- Body of a sealed six-way male connector; 500,000 a year.
- Datum (mm): mouth centre; X across, Y up, Z toward wires.
- Terminals at (±2.9, 6.4), (±10.4, 5.2), (±6.6, −3.8), last pair inverted. Boxes 3.0×2.4×4.5, 3.9×2.8×5.0, 7.2×3.0×6.0, fronts Z20.2. Blades 1.5, 2.8, 6.3 × 0.8, 0.7 above box centre. Seal bores Ø4.4, 5.4, 8.5 from Z37.8, 38.6, 41.4. Pull 70 N each, at the box's lower rear edge.
- Sliding insert: plate stops at Z19.2. Its fingers then fill Y3.2–4.0, 1.8–2.6, −1.1–−0.3. Guide bar X±7.75, Y0.8–2.1, to Z32.2. Barbs at X±3.7–10.6, top Y−6.55, catch at Z28.2 (open) and Z31.2 (home).
- Plug: hood round 35.3×25.9 R7, ring seal inside; grooves for 1.5 ribs, top X9.6 and mid-sides; latch edge Z9, 110 N.
- Clip head 11×1.8, neck 7, Y−13.4, Z34.2–59.3, catch edge Z45.8.
- Cover hooks: 45° corners, Z28.7.
- −40 to +125 °C; 48 kPa.

Six terminals must lock, and nothing may leak past their seals. I mould the body in PBT-GF30, which stays stiff at 125 °C and hardly swells, with the lances in one piece with it.

Each lance is 11.5 mm from root to tooth and 1.15 mm thick at the root. Its 0.75 mm tooth costs 1.5 × 1.15 × 0.75 / 11.5² = 0.98% strain as a box passes. Behind it I leave 1.05 mm, room to bend now and for the insert's finger later. At 70 N the smallest lance has little margin, so it needs a pull test.

Sleeves with 0.85 mm walls surround the channels; their front walls stop the boxes and the insert's plate. Every hole in the floor, including the slots behind the insert's catches, leads into a seal bore.

The mould opens along Z, so one front core forms the ring seal's land without a parting line. Two slides form the ribs and the latch ramp's slope. The clip slot's roof follows its lips, which keeps 1.85 mm of height.

CAD program (build123d, mm):

```python
"""Housing."""

from collections import namedtuple
from math import radians, tan
from build123d import *

DRAFT = 0.5  # on towers, clip rail and the long inside faces
SLOPE = tan(radians(DRAFT))
WIRES, MOUTH = 1, -1  # the two ways along Z
WALL, EDGE_R, BREAK_R, PLAY = 1.5, 0.5, 0.3, 0.1
FIT = 0.25  # whole clearance of the sliding fits
WIDTH, HEIGHT, CORNER_R, LENGTH = 35.3, 25.9, 7, 34.2
LEAD_IN, LEAD_LENGTH, LEAD_BLEND = 0.5, 2, 1.5
CORNER_X, CORNER_Y = WIDTH / 2 - CORNER_R, HEIGHT / 2 - CORNER_R
FLOOR_T, WEB_Y = 1.2, 1.5
FLOOR_Z = LENGTH - FLOOR_T
RIB_LENGTH, RIB_T, KEY_X, KEY_HEIGHT, GUIDE_HEIGHT = 19, 1.5, 9.6, 2.6, 1.6
RAMP_Z, RAMP_RUN, RAMP_CREST, RAMP_RAKE, RAMP_HEIGHT, RAMP_W = 5.3, 2.6, 1.1, 0.25, 1.5, 2.2
LUG_Z, LUG_CREST, LUG_RUN, LUG_HEIGHT, LUG_W = 28.7, 0.6, 2.1, 1.4, 1.6
Cavity = namedtuple("Cavity", "x y tower_d end bore_d blade_w channel_w channel_h box_length lance_w slit turn")
SIGNAL = Cavity(2.9, 6.4, 7.2, 46.1, 4.4, 1.5, 3.2, 2.6, 4.5, 1.5, 0.3, 0)
MEDIUM = Cavity(10.4, 5.2, 8.8, 48.2, 5.4, 2.8, 4.1, 3, 5, 2, 0.4, 0)
POWER = Cavity(6.6, -3.8, 12, 54.5, 8.5, 6.3, 7.4, 3.2, 6, 3.8, 0.5, 180)
CAVITIES = (SIGNAL, MEDIUM, POWER)
BLADE_T, BLADE_Y, BLADE_PLAY, BLADE_LEAD, BOX_PLAY = 0.8, 0.7, 0.3, 0.4, 0.4
FUNNEL_ANGLE, BORE_CHAMFER, CHANNEL_KEY = 40, 0.3, 0.5
PRESET_Z = 15
PLATE_T = 1.2
WINDOW_Y = (-7.6, -2)
TRAVEL = 3
BLOCK_Z, BLOCK_WALL, FRONT_WALL = PRESET_Z + PLATE_T + TRAVEL, 0.85, 1
LANCE_LENGTH, LANCE_T, LANCE_ROOT_T = 11.5, 1, 1.15
TOOTH_CREST, TOOTH_RUN, TOOTH_HEIGHT, NOSE_LENGTH, NOSE_LEAD, NOSE_RUN = 0.6, 6, 0.75, 2, 0.4, 0.6
FINGER_T = 0.8
STOP_Z = BLOCK_Z + FRONT_WALL
LANCE_ROOM = LANCE_T + FINGER_T + FIT
SLEEVE_DEPTH = LANCE_ROOM + BLOCK_WALL
TONGUE_Y = (POWER.y + POWER.channel_h / 2 + SLEEVE_DEPTH + FIT / 2, SIGNAL.y - SIGNAL.channel_h / 2 - SLEEVE_DEPTH - FIT / 2)
ARM_LENGTH = 12
BARB_HEIGHT = 1.05
BARB_BITE = 0.75
CATCH_W, CATCH_CREST, LEAD_ANGLE, RELEASE_ANGLE = 1.8, 0.9, 45, 55
KEEPER_X = POWER.x + CATCH_W / 2 + PLAY
DETENT_X = POWER.x - CATCH_W / 2 - PLAY
BARB_Z = PRESET_Z + PLATE_T + ARM_LENGTH
CATCH_Y = WINDOW_Y[0] + BARB_HEIGHT - BARB_BITE
DETENT_Z = BARB_Z + TRAVEL - BARB_BITE / tan(radians(RELEASE_ANGLE)) - PLAY
CATCHES = [(side * x, z, angle) for side in (1, -1) for x, z, angle in ((KEEPER_X, BARB_Z, 90), (DETENT_X, DETENT_Z, RELEASE_ANGLE))]
CLIP_END, CLIP_W, CLIP_Y, CLIP_R = 59.3, 14.8, (-15.35, -11.3), 1.4
SLOT_W, SLOT_H, LIP_T, LIP_GAP = 11.25, 1.85, 0.9, 7.2
CLIP_TOOTH_Z, CLIP_TOOTH_CREST, CLIP_TOOTH_RUN, CLIP_TOOTH_H, CLIP_TOOTH_W = 46, 0.6, 2.6, 1.1, 3
SLOT_ROOF = CLIP_Y[0] + LIP_T + SLOT_H


def across(heights, width, x=0, mode=Mode.ADD):
    """Sketches a rectangle of that width from one height to another."""
    with Locations((x, sum(heights) / 2)):
        Rectangle(width, heights[1] - heights[0], mode=mode)


def tapered(outline, start, end, way):
    """A sketch, true at z = start, extruded to z = end with draft: it shrinks toward the WIRES or the MOUTH."""
    with BuildPart() as part:
        extrude(Pos(Z=start) * outline.sketch, end - start, dir=(0, 0, 1))
        draft(part.faces().filter_by(Axis.Z, reverse=True), Plane((0, 0, start), z_dir=(0, 0, way)), DRAFT)
    return part.part


def bar(outline, width, way=None):
    """A side outline of (z, y) points, extruded across; with a way, its sides have draft down to that width."""
    with BuildPart() as part:
        with BuildSketch(Plane.ZY):
            Polygon(*outline, align=None)
        extrude(amount=width / 2, both=True)
        if way:
            tip = max(z * way for z, _ in outline) * way
            draft(part.faces().filter_by(Axis.X), Plane((0, 0, tip), z_dir=(0, 0, way)), DRAFT)
    return part.part


def wedge(z, foot, rise, crest, fall, height, width):
    """A tooth that starts at z: it climbs over the length rise, runs level for crest and drops over fall."""
    return bar([(z, foot), (z + rise, foot + height), (z + rise + crest, foot + height), (z + rise + crest + fall, foot)], width)


def places(cavity):
    return [Location((side * cavity.x, cavity.y), cavity.turn) for side in (1, -1)]


def tooth_z(cavity):
    return STOP_Z + cavity.box_length + BOX_PLAY


def root_z(cavity):
    return tooth_z(cavity) + LANCE_LENGTH


def gap_width(cavity, z=BLOCK_Z):
    """Across a lance and the slits beside it. With their draft, the lance is widest and the slits are narrowest at its root."""
    return cavity.lance_w + 2 * (cavity.slit + (NOSE_LENGTH + LANCE_LENGTH + root_z(cavity) - z) * SLOPE)


def sleeve_width(cavity):
    return gap_width(cavity) + 2 * BLOCK_WALL


def shroud_inside(z):
    """Width, height and corner radius of the sealing land at that depth."""
    inset = WALL + z * SLOPE
    return WIDTH - 2 * inset, HEIGHT - 2 * inset, CORNER_R - inset


def shroud():
    x, y = WIDTH / 2 - HEIGHT / 2 * SLOPE, HEIGHT / 2
    with BuildPart() as part:
        with BuildSketch() as outline:  # the side walls have draft up and down from their ribs
            Polygon((WIDTH / 2, 0), (x, y), (-x, y), (-WIDTH / 2, 0), (-x, -y), (x, -y), align=None)
            fillet(outline.vertices().filter_by(lambda corner: abs(corner.Y) > PLAY), CORNER_R)
        extrude(amount=LUG_Z)
        add(tapered(outline, LUG_Z, LENGTH, WIRES))  # draft behind the lugs
        fillet(part.edges().group_by(Axis.Z)[0], EDGE_R)
        fillet(part.edges().group_by(Axis.Z)[-1], BREAK_R)
        with BuildSketch():
            RectangleRounded(*shroud_inside(0))
        extrude(amount=FLOOR_Z, taper=DRAFT, mode=Mode.SUBTRACT)
        fillet(part.edges().filter_by_position(Axis.Z, FLOOR_Z - PLAY, FLOOR_Z + PLAY), EDGE_R)
        rim = part.faces().sort_by(Axis.Z)[0]
        chamfer(rim.inner_wires()[0].edges(), LEAD_IN, LEAD_LENGTH, reference=rim)  # leads the mating ring seal in
        fillet(part.edges().filter_by_position(Axis.Z, LEAD_LENGTH - PLAY, LEAD_LENGTH + PLAY), LEAD_BLEND)
        fillet(part.faces().sort_by(Axis.Z)[0].inner_wires()[0].edges(), BREAK_R)
    return part.part


def key_rib():
    """Keyway A: the rib on top, near one edge."""
    with BuildPart() as part:
        with BuildSketch():
            across((HEIGHT / 2 - EDGE_R - PLAY, HEIGHT / 2 + KEY_HEIGHT), RIB_T, KEY_X)
        extrude(amount=RIB_LENGTH)
        fillet(part.edges().filter_by(Axis.Z).group_by(Axis.Y)[-1], EDGE_R)
        fillet(part.faces().sort_by(Axis.Z)[-1].edges().sort_by(Axis.Y)[1:], BREAK_R)
    return part.part


def guide_rib():
    """The rib along a side wall, with a rounded nose."""
    with BuildPart() as part:
        with BuildSketch(), Locations((WIDTH / 2 + GUIDE_HEIGHT, 0)):
            Rectangle(GUIDE_HEIGHT + EDGE_R + PLAY, RIB_T, align=(Align.MAX, Align.CENTER))
        extrude(amount=RIB_LENGTH)
        root, rear = part.faces().sort_by(Axis.X)[0], part.faces().sort_by(Axis.Z)[-1]
        fillet(part.edges() - root.edges() - rear.edges(), EDGE_R)
        fillet(part.faces().sort_by(Axis.Z)[-1].edges().sort_by(Axis.X)[1:], BREAK_R)
    return part.part


def towers():
    """Six wire towers, blended where they merge and open between the rows."""
    with BuildSketch() as blends:
        for c in CAVITIES:
            with Locations(places(c)):
                Circle(c.tower_d / 2 + (c.end - LENGTH) * SLOPE - PLAY / 10)  # just inside the tower
        fillet(blends.vertices(), EDGE_R)
    with BuildPart() as part:
        for c in CAVITIES:
            with BuildPart(mode=Mode.PRIVATE) as tower:
                with BuildSketch(Plane.XY.offset(LENGTH)):
                    Circle(c.tower_d / 2 + (c.end - LENGTH) * SLOPE)
                extrude(amount=c.end - LENGTH, taper=DRAFT)
                fillet(tower.edges().sort_by(Axis.Z)[-1], BREAK_R)
            add([place * Rot(Z=90) * tower.part for place in places(c)])
        add(tapered(blends, LENGTH, SIGNAL.end - BREAK_R - PLAY, WIRES))
        with BuildSketch(Plane.XY.offset(LENGTH)):  # a web between the rows closes the lance gaps
            across((WEB_Y, SIGNAL.y), 2 * POWER.x)
        extrude(amount=root_z(SIGNAL) + FLOOR_T - LENGTH)
    return part.part


def clip_slot():
    """A rail on two walls under the power towers. The middle of the roof rises with the lips' draft, so the clip's head has one height all along."""
    grow, rise = (CLIP_END - POWER.end) * SLOPE, (CLIP_END - LENGTH) * SLOPE
    with BuildSketch() as rail:
        across(CLIP_Y, CLIP_W)
        fillet(rail.vertices().group_by(Axis.Y)[-1], CLIP_R)
        fillet(rail.vertices().group_by(Axis.Y)[0], EDGE_R)
    with BuildSketch() as walls:
        across((CLIP_Y[0] + CLIP_R, POWER.y - POWER.bore_d / 2), CLIP_W + 2 * grow)
    with BuildSketch() as relief:
        across((CLIP_Y[1] + grow, POWER.y), CLIP_W - 2 * WALL)
    with BuildSketch() as slot:  # at the end stop
        across((SLOT_ROOF + rise - SLOT_H, SLOT_ROOF + rise), SLOT_W)
    with BuildPart() as part:
        add([tapered(rail, CLIP_END, FLOOR_Z, WIRES), tapered(walls, POWER.end, FLOOR_Z, WIRES)])
        add([tapered(relief, POWER.end, LENGTH, MOUTH), tapered(slot, LENGTH, CLIP_END, MOUTH)], mode=Mode.SUBTRACT)
        add(bar([(LENGTH, SLOT_ROOF + rise), (CLIP_END, SLOT_ROOF), (CLIP_END, CLIP_Y[1]), (LENGTH, CLIP_Y[1])], LIP_GAP))
        with BuildSketch(Plane.XY.offset(LENGTH)):  # between the lips
            across((CLIP_Y[0] - WALL, SLOT_ROOF), LIP_GAP)
        extrude(amount=CLIP_END - LENGTH, mode=Mode.SUBTRACT)
        add(wedge(CLIP_TOOTH_Z, SLOT_ROOF + rise, 0, CLIP_TOOTH_CREST, CLIP_TOOTH_RUN, -CLIP_TOOTH_H, CLIP_TOOTH_W))  # locks the clip
    return part.part


def sleeves():
    """An even wall round each channel and lance gap. A tie joins each medium sleeve to the power sleeve under it."""
    inner, outer = MEDIUM.x - sleeve_width(MEDIUM) / 2, POWER.x + sleeve_width(POWER) / 2
    with BuildSketch() as tie:
        across((0, TONGUE_Y[1]), outer - inner)
    with BuildPart() as part:
        for c in CAVITIES:
            with BuildSketch(mode=Mode.PRIVATE) as outline:
                Rectangle(c.channel_w + 2 * BLOCK_WALL, c.channel_h + 2 * BLOCK_WALL)
                across((-c.channel_h / 2 - SLEEVE_DEPTH, 0), sleeve_width(c))
                fillet(outline.vertices().group_by(Axis.Y)[0] + outline.vertices().group_by(Axis.Y)[-1], EDGE_R)
            add([place * tapered(outline, BLOCK_Z, FLOOR_Z, MOUTH) for place in places(c)])
        with GridLocations(inner + outer, 0, 2, 1):
            add(tapered(tie, BLOCK_Z, FLOOR_Z, MOUTH))
    return part.part


def catch(z):
    """A ramp and a crest that ends at z, where its slot cuts its rear face."""
    height = POWER.y - POWER.channel_h / 2 - BLOCK_WALL - CATCH_Y
    run = height / tan(radians(LEAD_ANGLE))
    return wedge(z - CATCH_CREST - run, CATCH_Y + height, run, CATCH_CREST + run, 0, -height, CATCH_W)


def catch_slot(z, angle):
    """The slot behind a catch. It opens into the seal bore, so that the wire seal closes it."""
    end, lean = root_z(POWER) + POWER.bore_d / 2, (POWER.y - CATCH_Y) * tan(radians(90 - angle))
    return bar([(z, CATCH_Y), (end, CATCH_Y - (end - z) * SLOPE), (end, POWER.y), (z + lean, POWER.y)], CATCH_W + 2 * PLAY, MOUTH)


def blade_slot(cavity, front, back):
    """A closed slot for the blade through a wall, with a lead-in on the side of the wires."""
    with BuildPart() as part:
        with BuildSketch(Plane.XY.offset(back)), Locations((0, BLADE_Y)):
            Rectangle(cavity.blade_w + BLADE_PLAY + 2 * BLADE_LEAD, BLADE_T + BLADE_PLAY + 2 * BLADE_LEAD)
        extrude(amount=-BLADE_LEAD, taper=45)
        extrude(part.faces().sort_by(Axis.Z)[0], back - front - BLADE_LEAD)
    return part.part


def passage(cavity):
    """Blade slot, terminal channel, funnel and seal bore, about the cavity's own axis."""
    bore_r, throat_r, throat_z = cavity.bore_d / 2, cavity.channel_h / 2 - PLAY, root_z(cavity)
    bore_z = throat_z + (bore_r - throat_r) / tan(radians(FUNNEL_ANGLE))
    mouth_r = bore_r + (cavity.end - bore_z) * SLOPE
    with BuildSketch() as channel:
        Rectangle(cavity.channel_w, cavity.channel_h)
        chamfer(channel.vertices().group_by(Axis.Y)[-1], CHANNEL_KEY)  # refuses an inverted terminal
        fillet(channel.vertices().group_by(Axis.Y)[0], PLAY)
    with BuildPart() as part:
        extrude(Pos(Z=BLOCK_Z) * channel.sketch, FRONT_WALL)
        add(blade_slot(cavity, BLOCK_Z, STOP_Z), mode=Mode.INTERSECT)
        add(tapered(channel, STOP_Z, bore_z, MOUTH))
        with BuildSketch(Plane.XZ):
            Polygon((0, throat_z), (throat_r, throat_z), (bore_r, bore_z), (mouth_r, cavity.end - BORE_CHAMFER),
                    (mouth_r + BORE_CHAMFER, cavity.end), (0, cavity.end), align=None)
        revolve(axis=Axis.Z)
    return part.part


def lance_outline(cavity):
    """A cantilever whose tooth drops behind the box. Its nose bears on the box in a pull, and is sloped for the release pick."""
    def point(z, depth=0):
        return z, -cavity.channel_h / 2 - (z - STOP_Z) * SLOPE - depth
    tooth, root = tooth_z(cavity), root_z(cavity)
    nose, crest, back = tooth - NOSE_LENGTH, TOOTH_HEIGHT - cavity.channel_h / 2, -LANCE_T - cavity.channel_h / 2
    return [point(root), point(tooth + TOOTH_CREST + TOOTH_RUN), (tooth + TOOTH_CREST, crest), (tooth, crest), point(tooth),
            point(nose + NOSE_RUN), point(nose, NOSE_LEAD), (nose, back), point(root, LANCE_ROOT_T)]


def lance_gap(cavity):
    """The room round a lance. It is narrower than the channel, which keeps a ledge on each side to carry the box."""
    low, crest = -cavity.channel_h / 2 - LANCE_ROOM, -cavity.channel_h / 2 + TOOTH_HEIGHT
    ends = [(z, low + (z - tooth_z(cavity)) * SLOPE) for z in (BLOCK_Z, root_z(cavity))]
    with BuildPart() as part:
        add(bar([*ends, (root_z(cavity), crest), (BLOCK_Z, crest)], gap_width(cavity, root_z(cavity)), WIRES))
        fillet(part.edges().group_by(Axis.Y)[1], BREAK_R)
    return part.part


def terminal_room(cavity):
    """All that is hollow in one cavity."""
    with BuildPart() as part:
        add([passage(cavity), lance_gap(cavity)])
        add(bar(lance_outline(cavity), cavity.lance_w, MOUTH), mode=Mode.SUBTRACT)
        root = part.edges().filter_by(Axis.X).filter_by_position(Axis.Z, root_z(cavity) - PLAY, root_z(cavity) + PLAY)
        fillet(root.group_by(Axis.Y)[1], BREAK_R)
    return part.part


lug = wedge(LUG_Z, CORNER_R - 2 * PLAY, 0, LUG_CREST, LUG_RUN, LUG_HEIGHT + PLAY, LUG_W)
with BuildPart() as housing:
    add(shroud())
    add(key_rib())
    fillet([e for e in housing.edges(Select.NEW) if e.center().Z > PLAY and e.center().Y < HEIGHT / 2 + PLAY], EDGE_R)
    with PolarLocations(0, 2):
        add(guide_rib())
    add(wedge(RAMP_Z, HEIGHT / 2, RAMP_RUN, RAMP_CREST, -RAMP_RAKE, RAMP_HEIGHT, RAMP_W))  # its raked back draws the mating latch down
    for x, y, angle in ((1, 1, -45), (-1, 1, 45), (-1, -1, 135), (1, -1, -135)):
        add(Location((x * CORNER_X, y * CORNER_Y), angle) * lug)
    add([towers(), clip_slot()])
    add([sleeves(), *[Pos(X=x) * catch(z) for x, z, _ in CATCHES]])
    add([Pos(X=x) * catch_slot(z, angle) for x, z, angle in CATCHES], mode=Mode.SUBTRACT)
    for c in CAVITIES:
        with Locations(places(c)):
            add(terminal_room(c), mode=Mode.SUBTRACT)

result = housing.part
```
